- The operator's grip on the small handwheel that strokes a grinder's table to and fro.
- Handwheel: cast iron. The handle stands square on its front face, 50 mm from the axis, where an M8 thread goes through a boss 20 mm thick.
- Use: the full stroke takes 1.9 turns in direct gear and 8.6 in slow gear, many times in a shift, by bare hand.
- Load: 40 N across the grip.
- Room: 29 mm from the handle's axis stands a pull knob, 42 mm in diameter, on the wheel's centre. Fingers must fit between them.
- Surroundings: abrasive dust and some oil.
- 200 a year.

In direct gear a stroke takes less than two turns, so a fixed grip that slides in the palm is enough, and no revolving sleeve can collect grit.

The grip is 82 mm long. It swells to 19 mm near the palm and narrows to about 10.7 mm near the wheel, where the fingers close round it. At least 19 mm stay free between it and the knob.

A shoulder of 14 mm seats on the wheel's face. Behind it, the M8 stud is 14 mm long, with 12 mm of thread in the 20 mm boss. The thread runs out in a relief of 6.2 mm, so the shoulder can seat fully. That relief is the weakest section: 40 N × 59 mm / 23.4 mm³ = 101 MPa, even without help from the shoulder. The steel bears that.

Hand tightness alone can't be trusted to keep the handle in the wheel. When the wheel turns clockwise, the grip's sliding in the palm tends to unscrew the right-hand thread, with about 40 N × 0.5 × 9.6 mm = 0.2 N·m, and the round grip has no flats for a spanner. So the thread is degreased and set with medium-strength threadlocker when the handle is screwed home. Once cured, that holds an M8 thread against several newton metres. A worn handle comes out with a strap wrench.

Every surface is round, so the handle is turned from free-cutting bar and left bare.

CAD program (build123d, mm):

```python
"""Traverse handle."""

from build123d import *

ADD = Mode.ADD


def outline(points):
    """A polygon; a third number rounds that corner, or chamfers it if it is negative."""
    with BuildSketch(mode=Mode.PRIVATE) as sketch:
        Polygon(*[p[:2] for p in points], align=None)
        for u, v, size in (p for p in points if any(p[2:])):
            (fillet if size > 0 else chamfer)(sketch.vertices().sort_by_distance((u, v, 0))[0], abs(size))
    return sketch.sketch


def turned(profile, mode=ADD, place=Location(), arc=360):
    """Revolves a profile of (radius, z) about the z of a place."""
    section = Plane.XZ.location * (outline(profile) if isinstance(profile, list) else profile)
    revolve(place * section, Axis.Z.located(place), arc, mode=mode)


with BuildPart() as handle:  # its thread is set with medium-strength threadlocker
    turned([(0, -14), (4, -14, -1), (4, -2), (3.1, -2), (3.1, 0), (7, 0), (7, 8), (5, 22, 30), (10.5, 58, 60), (6, 82, 4), (0, 82)])

result = handle.part
```
